Every machine we ship, 300 a year, must carry its type and serial details where an operator can read them from above. The place is the flat, painted top of an iron housing, where an area 75 × 70 mm is free between a round cover and the edges. The label must stay on and stay legible under coolant, oil mist and wiping with rags, and it must not catch a sleeve or a cloth. It carries no load.

With no load to carry, the plate only has to resist coolant and lie flat. I choose aluminium 5052, which doesn't rust at the cut edge as steel would, 1 mm thick so that it stays flat in handling yet hardly stands out from the housing. It is cut from sheet and painted; how the text is marked is still open.

At 48 × 38 mm it leaves a good margin in the free area for placing it by hand. The corners have a 5 mm radius, so a rag doesn't catch and lift them. It is glued on: there are no holes in the plate, and so none to drill into a housing that has oil inside.

CAD program (CadQuery, mm):

```python
"""Data plate."""

import cadquery as cq

DATA_PLATE = (48, 38, 5)
LABEL_T = 1

length, width, radius = DATA_PLATE
thickness = LABEL_T

result = (
    cq.Workplane("XY")
    .rect(length, width)
    .extrude(thickness)
    .edges("|Z")
    .fillet(radius)
)
```
